Upper half of a robot hand's palm, holding the tops of four finger pivots. Datum: x to the thumb, y to the wrist, z up from the palm's face; mm, positions x/y.

- Lower half: meets it at z 15.5. M2.5 from below at −50.4/16, −40/88.5, −24.8/102.8, 15.3/102.8, 29.6/10.3, 29.6/23.5, 29.6/35.5; 3 mm dowels at −5/104, 30.2/29.5.
- Knuckles: 3 mm upright pins at 20.5/−7, −1/−14, −23/−6, −45/0; fanned 6, 1.5, −1.5, −6°; tops z 27.8; lower pins end at z 11.5, upper ones run from z 31.5 down to 21.5; tails 13.2 wide, corners chamfered 0.6, ending 5 behind the pins. Stops: −5/15, ±5, ±5, −15/5°.
- Elastic cords, 2 mm: 4.8 either side of each finger's middle, z 20.8.
- Wrist flange centre: x −4.75, y 107, z 18.5; 3 mm dowels ±14.5; M3 ±8, 7.5 up.
- Socket M8×0.5: 25.6/95, z 26.5.
- Cover: z 31.5; M2 at −34.3/−11, −12/−22.4, 10.3/−22.4, −50.4/16, 29.6/10.3.
- Motor: Ø22 along y, x −1.5, z 30, from y 9 to 75; its Ø18 brake reaches on to y −1.
- Load: 290 N per finger, wristward, at z 12.8.
- 60 yearly.

Pins, dowels and threads must keep their places under 290 N per finger, so the frame is milled from 6061 and anodised. The room for the motor goes right through, so a cutter reaches it from either side.

The roof over the knuckles is 3.5 mm thick, and seats each pivot pin over 3.2 mm. The pin hangs below it, so a side load also tilts it in its hole. The finger's pull lies near the lower pin, which bears on the knuckle round z 10.2; the upper one does so round z 24.5. So the upper pin takes 290 × (12.8 − 10.2) / (24.5 − 10.2) = 53 N, 5.1 mm below the middle of its seat. At the seat's edge it presses with 53 / (3 × 3.2) + 6 × 53 × 5.1 / (3 × 3.2²) = 58 MPa. This alloy yields at about 275 MPa, which the pin would reach at 250 N, so there is room for what a loaded fingertip adds. The whole pull on this one pin would give about 320 MPa, which is too much.

The wall behind each knuckle is also its spread stop. It stands square to the middle of that finger's range, so one corner of the tail meets it at each end. Posts 4 mm wide separate the bays. The cord holes are 2.2 mm with a countersink toward the finger, so the cord doesn't bend over a sharp edge as the knuckle turns.

At the wrist the wall is 6 mm thick. The dowels sit 4 mm deep in it, and the M3 threads run right through. The roof's front edge has a 1.5 mm blend underneath.

CAD program (build123d, mm):

```python
"""Frame. The palm's upper half, with the roof that holds the upper knuckle pivots."""

import math
from collections import namedtuple
from build123d import *

M2, M2_5, M3 = 2, 2.5, 3  # screws in metal are set with medium threadlocker
SHAFT_CHAMFER = 0.3
LEAD_IN = 0.4
TUBE_Z = 3.8
CORD_Y = 4.8
CORD_HOLE = 2.2
PRESS = 0.03
TAIL = 5
TAIL_HALF = 6.6
TAIL_CHAMFER = 0.6
WALL_MOUTH = 4
STUB = 3
TRAY_TOP = 15.5
ROOF = 28
FRAME_TOP = 31.5
KNUCKLE_Z = 17
EAVE_R, EAVE_RUN_OUT = 1.5, 3  # the blend under the roof's front edge
LEFT, WAIST_LEFT, WRIST_LEFT, WRIST_RIGHT, WAIST_RIGHT, RIGHT = -54, -44, -29, 19.5, 31, 33.5
FRONT, SHOULDER_Y, REAR = -30.8, 95, 107
FLANKS = [(RIGHT, 41, 4), (WAIST_RIGHT, 52, 4), (WAIST_RIGHT, SHOULDER_Y, 1), (WRIST_RIGHT, SHOULDER_Y, 2), (WRIST_RIGHT, REAR, 1), (WRIST_LEFT, REAR, 1),
          (WRIST_LEFT, SHOULDER_Y, 2), (WAIST_LEFT, SHOULDER_Y, 1), (WAIST_LEFT, 56, 4), (LEFT, 21, 3)]
BROW = [(LEFT, -18.5, 7), (-14, FRONT, 6), (12.5, FRONT, 6), (RIGHT, -25, 8)]
ROOM_RIGHT = 27.4
ROOM_REAR = 101
BOARD_WALL = -41.5
SOCKET_WALL = 91
ROOM_WALLS = [(ROOM_RIGHT, 42, 5), (28.5, 52, 5), (28.5, SOCKET_WALL, 2.5), (17, SOCKET_WALL, 2), (17, ROOM_REAR, 6), (-26.5, ROOM_REAR, 6), (-26.5, 92.5, 2), (-36.5, 92.5, 2.5),
              (-36.5, 85, 2), (BOARD_WALL, 85, 2.5), (BOARD_WALL, 56, 5), (-49.5, 28, 5), (-46.5, 20, 5), (-46.5, 9, 2.5), (-34, 7, 2), (-34, 1.8, 2.5), (-12, 1.8, 2),
              (-12, -6, 2.5), (8.3, -6, 2.5), (8.3, 1.5, 2)]
ROOM = [(20, 1.5, 5), (ROOM_RIGHT, 3.5, 2.5), *ROOM_WALLS]
SEAMS, SEAM_DEPTH = [((90, FRAME_TOP), (90, 14)), ((81, 14.5), (81, 10.3)), ((53.5, 31), (58, 26.2))], 0.3  # on the right flank: y and z of their ends
POSTS, POST = [(-34.3, -14.5), (-12, -25), (10.3, -25)], 4  # between the fingers: x and front
CORNER_POST = (29.8, -7.5)
FLOOR_LIP = 2.8
THREAD_DEPTH = 6
DOWEL_DEPTH = 5
DOWEL_SEAT = 4
CORD_WALL = 5
CASE_SCREWS = [(-50.4, 16), (-40, 88.5), (-24.8, 102.8), (15.3, 102.8), (29.6, 10.3)]
FOOT_SCREWS = [(29.6, 23.5), (29.6, 35.5)]
DOWELS = [(-5, 104), (30.2, 29.5)]
DOWEL = 3
CORD_WELL, CORD_WELL_D, CORD_WELL_DEPTH = (-49.2, 11.2), 4.6, 13  # for the ferrule of the little finger's outer return cord
RIM_END = -10
FRONT_SCREWS = [(POSTS[0][0], -11, 35.5), (POSTS[1][0], -22.4, 36.3), (POSTS[2][0], -22.4, 36.3)]  # x, y and the head's seat
SIDE_SCREWS = [(*CASE_SCREWS[0], 33.3), (*CASE_SCREWS[4], 33.3)]
BLOCK_SCREW = (38, 6.2, 7.7)
SOCKET_X = 25.6
SOCKET_THREAD = 8
POWER_SOCKET = (26.5, 10.8, 16)
BUS_SOCKET = (10.5, 10.4, 10)
WRIST_X = -4.75
WRIST_Z = 18.5
WRIST_SCREWS = [(x, z) for x in (-8, 8) for z in (-7.5, 7.5)]
WRIST_DOWELS = [(-14.5, 0), (14.5, 0)]
Finger = namedtuple("Finger", "x y fan spread bends")
FINGERS = {"index": Finger(20.5, -7, 6, (-5, 15), (19, 44, 8.5)),
           "middle": Finger(-1, -14, 1.5, (-5, 5), (19, 22, 40)),
           "ring": Finger(-23, -6, -1.5, (-5, 5), (15.5, 34.5, 30)),
           "little": Finger(-45, 0, -6, (-15, 5), (13.5, 41, 48))}
PIVOTS = [(finger.x, finger.y) for finger in FINGERS.values()]


def polar(r, angle, x=0, y=0):
    return x + r * math.cos(math.radians(angle)), y + r * math.sin(math.radians(angle))


def along_y(x, y, z):
    """Places a piece with its z axis along +y."""
    return Location((x, y, z), (-90, 0, 0))


def along_x(x, y, z):
    """Places a piece with its z axis along +x."""
    return Location((x, y, z), (0, 90, 0))


def level(z):
    return Plane.XY.offset(z)


def rounded(corners):
    """A face through corners (x, y, radius)."""
    with BuildSketch() as face:
        with BuildLine():
            FilletPolyline(*[c[:2] for c in corners], radius=[c[2] for c in corners], close=True)
        make_face()
    return face.sketch


def turned(profile):
    """A solid of revolution about z through the points (r, z)."""
    with BuildPart() as solid:
        with BuildSketch(Plane.XZ):
            Polygon(*profile, align=None)
        revolve(axis=Axis.Z)
    return solid.part


LOW, HIGH = (Align.CENTER, Align.CENTER, Align.MIN), (Align.CENTER, Align.CENTER, Align.MAX)
UPSIDE_DOWN = Rot(180, 0, 0)


def lead_in(d, size=LEAD_IN):
    """The chamfer at the mouth of a hole that looks along +z."""
    return turned([(0, 0), (d / 2 + size, 0), (d / 2 - 0.1, -size - 0.1), (0, -size - 0.1)])


def bell_mouth(d, r):
    """The rounded mouth of a cord's hole that looks along +z."""
    with BuildPart() as mouth:
        with BuildSketch(Plane.XZ):
            Rectangle(d / 2 + r, r, align=(Align.MIN, Align.MAX))
            with Locations((d / 2 + r, -r)):
                Circle(r + 0.02, mode=Mode.SUBTRACT)
        revolve(axis=Axis.Z)
    return mouth.part


def on_finger(finger, back, across, turn=0):
    """A point of the palm's plan, behind a finger's pivot and toward the thumb."""
    angle = finger.fan + turn
    return polar(across, angle, *polar(back, angle + 90, finger.x, finger.y))


def bay_wall(finger, x):
    """The y at x of the wall behind a knuckle, which its tail meets at both ends of the spread."""
    middle, half = sum(finger.spread) / 2, math.radians(finger.spread[1] - finger.spread[0]) / 2
    x0, y0 = on_finger(finger, TAIL * math.cos(half) + (TAIL_HALF - TAIL_CHAMFER) * math.sin(half), 0, middle)
    return y0 + (x - x0) * math.tan(math.radians(finger.fan + middle))


def walls_outline(floor=False):
    """Round the palm's walls, with a bay for each knuckle and the posts between them; or round the floor, which reaches under the pivots."""
    edges = [LEFT, *[x + way * POST / 2 for x, _ in POSTS for way in (-1, 1)], CORNER_POST[0]]
    corners = []
    for k, finger in enumerate(reversed(FINGERS.values())):
        for x in edges[2 * k:2 * k + 2]:
            corners.append((x, finger.y - FLOOR_LIP, 1.6) if floor else (x, bay_wall(finger, x), 2))
        if k < len(POSTS):
            corners += [(x, POSTS[k][1], 1.8) for x in edges[2 * k + 1:2 * k + 3]]
    if floor:
        return rounded([*corners[:-1], (RIGHT, corners[-1][1], 1.5), *FLANKS])
    return rounded([*corners, (*CORNER_POST, 1.5), (RIGHT, CORNER_POST[1], 1.5), *FLANKS])


def seams():
    """The V-grooves on the right flank."""
    with BuildPart() as grooves:
        for ends in SEAMS:
            start, end = (Vector(WAIST_RIGHT, *at) for at in ends)
            with BuildSketch(Plane(start, x_dir=(1, 0, 0), z_dir=end - start)):
                Polygon((0, -SEAM_DEPTH), (0, SEAM_DEPTH), (-SEAM_DEPTH, 0), align=None)
            extrude(amount=(end - start).length)
            with Locations(along_x(*start), along_x(*end)):
                Cone(0, SEAM_DEPTH, SEAM_DEPTH, align=HIGH)
    return grooves.part


def side_holes(low, high):
    """The tapped holes in the palm's walls between two levels: each one's mouth, looking out, its thread and its depth."""
    holes = [(along_y(WRIST_X + x, REAR, WRIST_Z + z), M3, REAR - ROOM_REAR + 1) for x, z in WRIST_SCREWS]
    holes += [(along_y(SOCKET_X, SHOULDER_Y, socket[0]), SOCKET_THREAD, 5) for socket in (POWER_SOCKET, BUS_SOCKET)]
    holes += [(along_x(RIGHT, *BLOCK_SCREW[1:]), M2_5, THREAD_DEPTH - 0.3)]
    return [hole for hole in holes if low < hole[0].position.Z < high]


def cord_hole(finger, across):
    """A return cord's hole in the back wall of a finger's bay; it looks toward the finger."""
    x = on_finger(finger, TAIL + 0.5, across)[0]
    return along_y(x, bay_wall(finger, x), KNUCKLE_Z + TUBE_Z) * UPSIDE_DOWN


def cord_holes():
    return [cord_hole(finger, across) for finger in FINGERS.values() for across in (-CORD_Y, CORD_Y)]


def eave():
    """What the blend takes from the roof's lower edge, along the knuckles; it runs out at y -10 on both flanks."""
    with BuildPart() as corner:
        extrude(level(ROOF) * brow_band(EAVE_R + 1), EAVE_R)
        with BuildPart(mode=Mode.SUBTRACT) as roof:
            extrude(level(ROOF) * rounded(BROW + [(RIGHT, 0, 3), (LEFT, 0, 3)]), FRAME_TOP - ROOF)
            fillet(roof.edges().group_by(Axis.Z)[0], EAVE_R)
        with Locations((LEFT - EAVE_RUN_OUT / 2, RIM_END, ROOF + EAVE_R), (RIGHT + EAVE_RUN_OUT / 2, RIM_END, ROOF + EAVE_R)):
            add(bell_mouth(EAVE_RUN_OUT, EAVE_R).moved(Pos(0, 0, -EAVE_R) * UPSIDE_DOWN))
    return corner.part


TOP_THREADS = [screw[:2] for screw in FRONT_SCREWS + SIDE_SCREWS]
WRIST = along_y(WRIST_X, REAR, WRIST_Z)


def brow_band(width):
    """The strip of that width inside the front edge, round both corners."""
    with BuildSketch() as band:
        add(rounded(BROW + FLANKS))
        offset(amount=-width, mode=Mode.SUBTRACT)
        split(bisect_by=Plane.XZ.offset(-RIM_END), keep=Keep.TOP)
    return band.sketch


with BuildPart() as frame:
    extrude(level(TRAY_TOP) * walls_outline(), ROOF - TRAY_TOP)
    extrude(level(ROOF) * rounded(BROW + FLANKS), FRAME_TOP - ROOF)
    extrude(level(TRAY_TOP) * rounded(ROOM), FRAME_TOP - TRAY_TOP, mode=Mode.SUBTRACT)
    with Locations(*[(*at, ROOF) for at in PIVOTS]):
        Cylinder((STUB - PRESS) / 2, FRAME_TOP - ROOF, align=LOW, mode=Mode.SUBTRACT)
    for places, d, depth in ((CASE_SCREWS + FOOT_SCREWS, M2_5, THREAD_DEPTH), (DOWELS, DOWEL + PRESS, DOWEL_DEPTH)):
        with Locations(*[(*at, TRAY_TOP) for at in places]):
            Cylinder(d / 2, depth, align=LOW, mode=Mode.SUBTRACT)
    with Locations(*[Pos(*at, TRAY_TOP) * UPSIDE_DOWN for at in DOWELS]):
        add(lead_in(DOWEL + PRESS, SHAFT_CHAMFER), mode=Mode.SUBTRACT)
    with Locations(*[(*at, FRAME_TOP) for at in PIVOTS]):
        add(lead_in(STUB - PRESS, SHAFT_CHAMFER), mode=Mode.SUBTRACT)
    with Locations(*[WRIST * Pos(at) for at in WRIST_DOWELS]):
        Cylinder((DOWEL - PRESS) / 2, DOWEL_SEAT, align=HIGH, mode=Mode.SUBTRACT)
        add(lead_in(DOWEL - PRESS, SHAFT_CHAMFER), mode=Mode.SUBTRACT)
    with Locations(*[(*at, FRAME_TOP) for at in TOP_THREADS]):
        Cylinder(M2 / 2, THREAD_DEPTH, align=HIGH, mode=Mode.SUBTRACT)
    for at, d, depth in side_holes(TRAY_TOP, FRAME_TOP):
        with Locations(at):
            Cylinder(d / 2, depth, align=HIGH, mode=Mode.SUBTRACT)
    with Locations((*CORD_WELL, FRAME_TOP)):
        Hole(CORD_WELL_D / 2, CORD_WELL_DEPTH)
    with Locations(*cord_holes()):
        Cylinder(CORD_HOLE / 2, 2 * CORD_WALL, mode=Mode.SUBTRACT)
        add(turned([(0, -WALL_MOUTH / 2), (WALL_MOUTH / 2 + 1, 1), (0, 1)]), mode=Mode.SUBTRACT)
    add(eave(), mode=Mode.SUBTRACT)
    add(seams(), mode=Mode.SUBTRACT)

result = frame.part
```
